This plate closes the top of a hexacopter's hub and carries its avionics. From the hub's centre, x right and y forward, six 42 mm wide arm brackets bear under it at 0, 50, 130, 180, 240 and 300 degrees. Each takes M3 screws at 142 and 164 mm along its line, 17.5 mm to both sides. M3 spacers stand midway between brackets, at radii of 155 mm (25 and 155 degrees), 135.7 (90) and 149.7 (210, 270, 330), with M3 canopy posts 12 mm further in. Controller dampers take M3 screws at (±26, ±29). Two cases need captive M3 threads at (±25, 121), (0, 59), (±20, -115) and (0, -59). Hands must reach the arm plugs below, along each arm's line within 120 mm of the centre. Aerial leads rise at (±108, -44). Leads from the power board below to the avionics rise at (42, ±9), (-40, ±11) and (-49, 11). At full thrust a bracket pushes inward with about 460 N. We need 120 a year.

The large loads lie in the plate's plane and every feature is a through-cut, so I laser it from 2.5 mm 6061-T6, brush the edges for the leads that pass them, and anodise it. The outline runs straight from bracket to bracket and ends 170 mm out, 6 mm beyond the last screws, with 16 mm corner radii.

Along each arm's line I cut a window 36 mm wide with 8 mm corners, ending at 122 mm. That lets a hand reach the plugs and leaves 18 mm of metal before the first bracket holes, so the inward push can spread round the window. The side windows start at 33 mm, to pass the power board's leads, and the others at 54, which keeps ribs between them.

Screw holes are 3.4 mm. The six case points are 4.25 mm holes for clinch nuts, because nobody can hold a loose nut under a closed hub. They are held to +0.08 and -0, since an M3 clinch nut's shank can measure 4.22 mm: a 4.2 mm hole would be 0.02 mm too small to let it in. The aerial leads rise through the rear two of four 32 mm holes, clear of their edges.

The part in build123d (millimetres):

```python
"""Upper plate."""

import math
from build123d import *

PLATE_T = 2.5
HUB_R = 170
BEARINGS = (0, 50, 130, 180, 240, 300)  # directions of the arms from +x; the front pair is spread to clear the radar's view
GAPS = [((a + b) / 2, b - a) for a, b in zip(BEARINGS, (*BEARINGS[1:], 360))]  # middle and angle of each bay
HUB_CORNER_R = 16
SPACER_IN = 8
WINDOW_W, WINDOW_END = 36, 122  # the arm plugs are reached through these
M3_CLEAR = 3.4
CLINCH_M3 = 4.25  # +0.08 and -0: the nut's shank measures up to 4.22
ROOT_R = 190
ROOT_Z = 463
BRACKET_W = 42
BRACKET_HOLES = [(x, y) for x in (-48, -26) for y in (-17.5, 17.5)]
WELL_IN = 20
DAMPERS = [(x, y) for x in (-26, 26) for y in (-29, 29)]
COMPUTER_Y = 90
COMPUTER_HOLES = [(-25, 31), (25, 31), (0, -31)]
RADIO_Y = -87
RADIO_HOLES = [(-20, -28), (20, -28), (0, 28)]
CASE_NUTS = [(x, y0 + y) for y0, holes in ((COMPUTER_Y, COMPUTER_HOLES), (RADIO_Y, RADIO_HOLES)) for x, y in holes]
COAX_WAY = (108, -44)
CUT = Mode.SUBTRACT


def polar(r, angle):
    return r * math.cos(math.radians(angle)), r * math.sin(math.radians(angle))


def bay_edge(angle):
    """From the hub's centre to the plates' edge, between two arms that stand that far apart."""
    return polar(HUB_R, angle / 2)[0] + polar(BRACKET_W / 2, angle / 2)[1]


def spot(place, *at):
    return (place * Pos(*at)).position


SPACERS = [polar(bay_edge(angle) - SPACER_IN, middle) for middle, angle in GAPS]
WELLS = [polar(bay_edge(angle) - WELL_IN, middle) for middle, angle in GAPS]
ROOTS = [Rot(0, 0, b) * Pos(ROOT_R, 0, ROOT_Z) for b in BEARINGS]
ROOT_HOLES = [tuple(spot(root, x, y, 0))[:2] for root in ROOTS for x, y in BRACKET_HOLES]


def hub_outline(inset=0):
    with BuildSketch() as outline:
        Polygon(*[tuple(spot(Rot(0, 0, b), HUB_R, side * BRACKET_W / 2, 0))[:2] for b in BEARINGS for side in (-1, 1)], align=None)
        fillet(outline.vertices(), HUB_CORNER_R)
        if inset:
            offset(amount=-inset)
    return outline.sketch


with BuildPart() as plate:
    extrude(hub_outline(), PLATE_T)
    with BuildSketch():
        with Locations(*ROOT_HOLES, *SPACERS, *WELLS, *DAMPERS):
            Circle(M3_CLEAR / 2)
        with Locations(*CASE_NUTS):
            Circle(CLINCH_M3 / 2)
        for bearing in BEARINGS:
            start = 54 if bearing % 180 else 33
            with Locations(Rot(0, 0, bearing) * Pos((start + WINDOW_END) / 2, 0)):
                RectangleRounded(WINDOW_END - start, WINDOW_W, 8)
        with Locations(*[(sx * COAX_WAY[0], sy * COAX_WAY[1]) for sx in (-1, 1) for sy in (-1, 1)]):
            Circle(16)
        Circle(22)
    extrude(amount=PLATE_T, mode=CUT)

result = plate.part
```
